Each guitar string bends over one of these and starts to vibrate there. Six in a guitar make 36,000 a year.

Datum: the string's hole, on top of the bridge plate. The string comes up there, up to 1.17 mm thick, passes through the part and leaves forward with a pull of up to 90 N. The bend must be adjustable from 5 to 12 mm ahead of the datum, and stand 6.7 to 8 mm above the plate, set from above by two M2.5 x 6 set screws.

An M3 x 16 screw comes through a 2.5 mm wall whose inner face is 16 mm behind the datum, 3.7 to 5 mm above the plate, and draws the part back against a 4 mm spring that needs 3.5 mm when squeezed. Ahead, screw heads begin at 13.6 mm. The next string is 10.5 mm away, with a part of its own. The palm rests on top, so expect sweat.

At 36,000 a year this is a zinc die casting, drilled and tapped afterwards and chromed against sweat. Its sides lean 1.5° for draft.

It is 10.3 mm wide, which leaves 0.2 mm to the next one, 19 mm long and 6 mm high. The string lies in a round groove of 0.6 mm radius, wide enough for the thickest one, over a crown of 4 mm radius. The crown falls away on both sides, so the string leaves from one place 1.5 mm behind the front end and isn't kinked.

The window is 6.2 mm long on top but opens to a slot of 9 mm underneath. The string's hole stays in the plate while the saddle moves 7 mm over it, and the slot clears the string at both ends.

The set screws stand 3 mm to either side and just behind the bend, so the string presses on them almost directly. The length screw has up to 5.5 mm of thread between the rear end and the window, and about 3 mm with the saddle fully forward.

The model, in CadQuery:

```python
"""Saddle.

The origin is the middle of the front end, on the underside; y points forward and z up.
The brief's datum, the string's hole, lies 6.5 to 13.5 mm behind it and 1.2 to 2.5 mm below, as the saddle is set.
"""

import math

import cadquery as cq

SADDLE_W, SADDLE_L, SADDLE_H, SADDLE_HOLE = 10.3, 19, 6, (-9.3, 6)
SADDLE_SLOT = (-9.7, 9)  # underneath, the window is a slot that clears the string over the whole travel
SADDLE_BREAK, SADDLE_SEAT, CROWN_R, STRING_GROOVE = 1.5, 5.5, 4, 0.6  # the string lies in a round groove over a crown
SADDLE_SCREW_Z, HEIGHT_SCREWS = 2.5, ((-3, -2.6), (3, -2.6))


def saddle_window():
    (hole_y, hole_d), (slot_y, slot_l) = SADDLE_HOLE, SADDLE_SLOT
    return (
        cq.Workplane("XY", origin=(0, slot_y, 0))
        .slot2D(slot_l, hole_d + 0.4, 90)
        .workplane(offset=SADDLE_H)
        .center(0, hole_y - slot_y)
        .slot2D(hole_d + 0.2, hole_d, 90)
        .loft(ruled=True, combine=False)
    )


def string_groove():
    crown = (0, -SADDLE_BREAK, SADDLE_SEAT - CROWN_R)
    r, top_r = STRING_GROOVE, STRING_GROOVE + 0.4
    y = CROWN_R + STRING_GROOVE
    top_y = y + 4
    # direction from each circle's centre to where the flank touches it
    ny = (r - top_r) / (top_y - y)
    nx = math.sqrt(1 - ny**2)
    return (
        cq.Workplane("XZ", origin=crown)
        .moveTo(-r * nx, y + r * ny)
        .threePointArc((0, y - r), (r * nx, y + r * ny))
        .lineTo(top_r * nx, top_y + top_r * ny)
        .threePointArc((0, top_y + top_r), (-top_r * nx, top_y + top_r * ny))
        .close()
        .revolve(120, (0, 0, 0), (1, 0, 0))  # it falls away on both sides of the break
        .rotate(crown, (1, crown[1], crown[2]), -30)
    )


def saddle_casting():
    outline = cq.Sketch().rect(SADDLE_W, SADDLE_L).vertices().fillet(0.8)
    return (
        cq.Workplane("XY", origin=(0, -SADDLE_L / 2, 0))
        .placeSketch(outline)
        .extrude(SADDLE_H, taper=1.5)
        .faces(">Z")
        .edges()
        .fillet(0.5)
        .cut(saddle_window())
        .cut(string_groove())
    )


height_holes = (
    cq.Workplane("XY", origin=(0, 0, SADDLE_H))
    .pushPoints(HEIGHT_SCREWS)
    .circle(2.5 / 2)
    .extrude(-SADDLE_H)
)
screw_hole = (
    cq.Workplane("XZ", origin=(0, -SADDLE_L, SADDLE_SCREW_Z))
    .circle(3 / 2)
    .extrude(-(SADDLE_L + SADDLE_HOLE[0]))
)

result = saddle_casting().cut(height_holes).cut(screw_hole)
```
